Cover the encoder at the back of a rover's wheel motor against fingers and grit, and leave its plug reachable.

The motor sits in a sleeve with a 26 mm square end. Take the motor's axis at that end as datum, with z up, y to the left as one faces that end, and depth measured away from the sleeve. The encoder is 20 mm in diameter and 7 mm deep. Its socket, 13 mm wide, lies at 1 to 6 mm depth and faces up, reaching z = 12. The sleeve has two 1.7 mm pilot holes, 8 mm deep, at (y, z) = (10, 10) and (-10, -10).

A crosspiece of the leg swings close by. Nothing, screw heads included, may stand more than 10 mm beyond the sleeve or above z = 14. There is no load but handling. Dry use. Quantity: six, for the year's one rover.

The tight limit is the 10 mm of depth. The encoder takes 7 mm, 0.5 mm of air and a 1.5 mm floor make 9 mm, and only 1 mm is left. A screw head 1.8 mm high would not fit on top. So the two corners with screws are cut back by 2.5 mm, and the heads lie below the end face.

The outside follows the 26 mm sleeve. Inside, a 21 mm bore clears the encoder by 0.5 mm all round. The corners between bore and square have enough material for the 2.4 mm screw holes, so no separate bosses are needed.

An opening 14 mm wide and 7 mm deep runs out through the top and to the open edge. The cap can thus slide on over the socket, and the plug goes in from above.

Sintered nylon is used as it comes from the powder, since no surface here needs a close fit.

CAD program (build123d, mm):

```python
"""Motor cap. Covers the encoder, along -x from the sleeve's end."""

from build123d import *

CLEAR_22 = 2.4
MOTOR_D = 22
SLEEVE_W = 26
CAP_LONG, CAP_SCREW_AT, CAP_SCREW_SUNK = 9, 10, 2.5
CUT = Mode.SUBTRACT
SIDES = (1, -1)


def level(z):
    return Plane.XY.offset(z)


def along(x):
    """The upright plane at x, drawn in y and z; it faces +x."""
    return Plane.YZ.offset(x)


def pad(plane, centres, w, h, amount, r=0, mode=Mode.ADD):
    """Rectangles with corner radius r, extruded from the plane."""
    with BuildSketch(plane) as outline:
        with Locations(*centres):
            RectangleRounded(w, h, r) if r else Rectangle(w, h)
    extrude(outline.sketch, amount=amount, dir=plane.z_dir, mode=mode)


def boss(plane, centres, d, amount, mode=Mode.ADD):
    """Circles, extruded from the plane."""
    with BuildSketch(plane) as outline:
        with Locations(*centres):
            Circle(d / 2)
    extrude(outline.sketch, amount=amount, dir=plane.z_dir, mode=mode)


def bore(plane, centres, d, amount):
    boss(plane, centres, d, amount, CUT)


CAP_SCREWS = [(s * CAP_SCREW_AT, s * CAP_SCREW_AT) for s in SIDES]

with BuildPart() as cap:
    pad(along(0), [(0, 0)], SLEEVE_W, SLEEVE_W, -CAP_LONG, 2.5)
    bore(along(0), [(0, 0)], MOTOR_D - 1, 1.5 - CAP_LONG)
    pad(level(0), [(-3.5, 0)], 7, 14, SLEEVE_W, mode=CUT)  # the lead's plug
    bore(along(0), CAP_SCREWS, CLEAR_22, -CAP_LONG)
    pad(along(-CAP_LONG), [(1.15 * y, 1.15 * z) for y, z in CAP_SCREWS], 8, 8, CAP_SCREW_SUNK, 2.5, CUT)  # the heads lie clear of the leg's crosspiece

result = cap.part
```
